In the base of a toy robot arm, this piece ties the deck to the floor and guides a sliding rack that turns the arm. Floor and deck are 2.5 mm boards with 30 mm between their faces; each has a slot of 11.8 × 2.5 mm, one above the other, and there is 13 mm free under the floor. Over the deck a turntable turns, 3 mm up, with its rim 8.4 mm from the slot's centre. The rack is 2.5 mm thick and slides square to the slots' length. Its underside runs 19 mm above the floor's top face, and its back edge passes 6.5 mm from the slots' centre. Under the rack a syringe barrel slides along with it, and its side passes 10.35 mm from that centre. The gear, on the rack's other side, pushes it back towards this piece with about 7 N, and at one end of travel a step on the rack strikes the piece's flat face with 20 N. Children build it by hand without glue and take it apart again; 30,000 are needed a year.

Everything here lies in one plane, so a single plate does it: 2.5 mm plywood, cut by laser. A 12 mm tab at each end grips its 11.8 mm slot by the cut edges. The tabs run 7 mm out and have notches for a silicone ring, which locks the joint and rolls off again.

The side towards the rack is stepped. Up to 18.8 mm above the floor the plate is 17.5 mm wide, which leaves 0.85 mm to the barrel, and its ledge carries the rack with 0.2 mm of play. Above that the edge stands back 3.2 mm and runs 0.2 mm behind the rack, so the teeth can't leave mesh.

The end stop bends the plate across its thickness. With 20 N at 20 mm up a 30 mm span, the moment is about 130 N mm. The section there is 14.3 × 2.5 mm, which gives 9 MPa, comfortable for plywood whose face grain runs from floor to deck. Across the face grain thin three-ply bears little more than 10 MPa, so the plates must be laid out on the sheet with the grain along their height.

The model, in CadQuery:

```python
"""Near post. Ties the deck to the floor; the rack slides on its ledge, and its edge keeps the rack in mesh.

Drawn flat: x runs from the slots' centre towards the rack, and y is the height above the table, 15.5 below the floor's top face."""

import cadquery as cq

BOARD = 2.5  # printed model plywood, for the plates that carry load
THIN_PLAY = 0.2  # between the rack and the ledge and edge that guide it
TAB = 12
TAB_HEAD = 3
TAB_CORNER = 0.8
CORD, SQUEEZE = 1.5, 0.3  # of the silicone rings that lock the tabs, and how far the boards press into them
RING_RISE, RING_SINK = CORD / 2 - SQUEEZE, 0.5  # a ring's middle lies so far above the slot, and so far inside the tab's edge
UP = 90
DOWN = 270
SIDES = (-1, 1)  # the two edges of a tab
FLOOR_Z, DECK_Z = 13, 45.5  # undersides
FLOOR_TOP = FLOOR_Z + BOARD
NEAR_POST = (-6, -40)
POST_WIDTH = 16
TONGUE_Z = 34.5
RACK_BACK_Y = -33.5
RACK_LEDGE = 3


def ring_tab(x, y, toward, through=BOARD, head=TAB_HEAD):
    """A tab that a silicone ring, sunk in two notches, locks behind its slot; its rounded corners lead it in."""
    reach = through + CORD + head
    notches = (
        cq.Workplane("XY")
        .pushPoints([(through + RING_RISE, side * TAB / 2) for side in SIDES])
        .slot2D(2 * RING_SINK + CORD, CORD, 90)
        .extrude(BOARD, both=True)
    )
    return (
        cq.Workplane("XY")
        .box(reach + TAB_CORNER, TAB, BOARD)
        .edges("|Z and >X")
        .fillet(TAB_CORNER)
        .translate(((reach - TAB_CORNER) / 2, 0, 0))
        .cut(notches)
        .rotate((0, 0, 0), (0, 0, 1), toward)
        .translate((x, y, 0))
    )


back = RACK_BACK_Y - NEAR_POST[1]
guide, ledge = back - THIN_PLAY, TONGUE_Z - THIN_PLAY
post = (
    cq.Workplane("XY")
    .polyline([
        (-POST_WIDTH / 2, FLOOR_TOP),
        (back + RACK_LEDGE, FLOOR_TOP),
        (back + RACK_LEDGE, ledge),
        (guide, ledge),
        (guide, DECK_Z),
        (-POST_WIDTH / 2, DECK_Z),
    ])
    .close()
    .extrude(BOARD / 2, both=True)
    .union(ring_tab(0, FLOOR_TOP, DOWN))
    .union(ring_tab(0, DECK_Z, UP))
)

result = post
```
